- 600 a year. It joins a small vehicle's wheel to its two ball bearings and turns with them.
- Datum: on the axis, at the face where the wheel's web seats; depths run inward.
- Bearings: inner rings 8 mm bore and 10 mm outside, from depth 3.5 to 10.5. The fixed housing, 19 mm across, also ends at depth 3.5 and must not be touched.
- Wheel: a 3 mm plastic web with two countersunk M3 x 6 screws, 6.5 mm either side of the axis. A plastic stem of 5.8 mm, round the motor's shaft, reaches in to depth 10.5 and centres the wheel.
- The wheel's cup leaves 20 mm of diameter.
- Load: 12 N radial at depth 6, and 6 N sideways at the tread, radius 20.
- The wheel comes off from outside for service. Dew and ethanol.

The stem and motor shaft pass through the bearings, so the spindle is hollow: a 6 mm bore in a 7.97 mm journal, which leaves a wall of about 1 mm. The sideways force bends it with 6 x 20 = 120 N mm; on a section modulus of 34 mm³ that is under 4 MPa.

Everything but the two threads is round about one axis, so it is turned from bar. Free-machining stainless 303 stands dew and ethanol, and takes repeated use of the M3 threads in a flange only 3 mm thick.

The flange is 18 mm across, enough for screws 13 mm apart and still free in the cup. Between flange and journal is a step 9 mm across and 0.5 mm long. It touches only the inner ring and holds the flange off the housing. The journal's 0.03 mm of play takes adhesive, and a 0.25 mm chamfer leads it in.

The model, in CadQuery:

```python
"""Spindle. The origin is on the axis at depth 12 and z runs outward: the wheel's web seats at z = 12, and depth = 12 - z."""

import cadquery as cq

M3 = 3
BEARING_PLAY = 0.03
WHEEL_W = 18
WHEEL_Y = 40
WEB_T = 3
HUB_PITCH = 13
MOTOR_Y = 34
NOSE_WEB = 1.5
SPINDLE_D = 8
RACE_W = 3.5
NOSE_L, WEB_Z = NOSE_WEB + 2 * RACE_W, WHEEL_Y + WHEEL_W / 2 - WEB_T - MOTOR_Y
SPINDLE_BORE, SPINDLE_STEP_D, SPINDLE_STEP, SPINDLE_FLANGE_D = 6, 9, 0.5, 18
HUB_HOLES = [(i * HUB_PITCH / 2, 0) for i in (-1, 1)]
SPINDLE = [(SPINDLE_D - BEARING_PLAY, NOSE_WEB), (SPINDLE_STEP_D, NOSE_L), (SPINDLE_FLANGE_D, NOSE_L + SPINDLE_STEP)]

spindle = cq.Workplane("XY")
for d, start in SPINDLE:
    spindle = spindle.union(cq.Workplane("XY").workplane(offset=start).circle(d / 2).extrude(WEB_Z - start))

spindle = (
    spindle.faces("<Z").edges().chamfer(0.25)
    .faces(">Z").workplane(origin=(0, 0, WEB_Z)).hole(SPINDLE_BORE)
    .pushPoints(HUB_HOLES).hole(M3)
)

result = spindle
```
